- Protects sleeved motor wires where they turn out of a hollow steel shaft through a side hole.
- The hole is 8 mm across. Its axis leans 25° from square to the shaft.
- Shaft bore 9 mm, outside 23.98 mm. Radii below are from the shaft's axis.
- The thickest bundle is 5 mm. Other wires run on along the bore, so nothing may reach further in than radius 3.5.
- Outside, stay within radius 15.
- Nothing moves in service, but the wires are pulled through during assembly. Parts nearby reach about 120 °C.
- 6,000 a year.

The wires bend over two steel edges, so the liner has to cover both and stay soft when hot. FKM tube stands 120 °C with ease and is glued in.

A wall of 0.5 mm leaves a 7 mm opening for the 5 mm bundle. Both ends are cut 25° off square, which makes them parallel to the shaft. The outer end stands 0.7 mm proud of the surface. The inner end lies at radius 3.9, which is 0.6 mm proud of the bore along the line where the wires bend over the edge. Toward the sides of the hole the bore curves away and the edge stays bare, but no wire turns there.

Cut tube needs no mould; a knife, an angled guide with a stop, and a mandrel in the bore that keeps the soft wall from folding are enough.

CAD program (build123d, mm):

```python
"""Wire liner. z runs outward along the side hole's axis, from 0 where that meets the shaft's axis."""

from build123d import *

COLLAR_D = 31
EXIT_D = 8
EXIT_SLANT = 25
LINER_WALL, LINER_ENDS = 0.5, (4.3, 14)  # a tube that stands proud of a side hole's edges


def half_section(*corners):
    """A sketch to revolve, through corners (diameter, z) or (diameter, z, fillet radius)."""
    with BuildSketch(Plane.XZ) as section:
        with BuildLine():
            Polyline([(d / 2, z) for d, z, *_ in corners], close=True)
        make_face()
        for d, z, *radius in corners:
            if radius:
                fillet(section.vertices().sort_by_distance((d / 2, z))[0], radius[0])
    return section.sketch


def band(bore, outside, z0, z1):
    """The half section of a plain ring."""
    return half_section((bore, z0), (outside, z0), (outside, z1), (bore, z1))


with BuildPart() as liner:
    revolve(band(EXIT_D - 2 * LINER_WALL, EXIT_D, 0, COLLAR_D), Axis.Z)
    for z, keep in zip(LINER_ENDS, (Keep.TOP, Keep.BOTTOM)):
        split(bisect_by=Plane(Location((0, 0, z), (0, -EXIT_SLANT, 0))), keep=keep)

result = liner.part
```
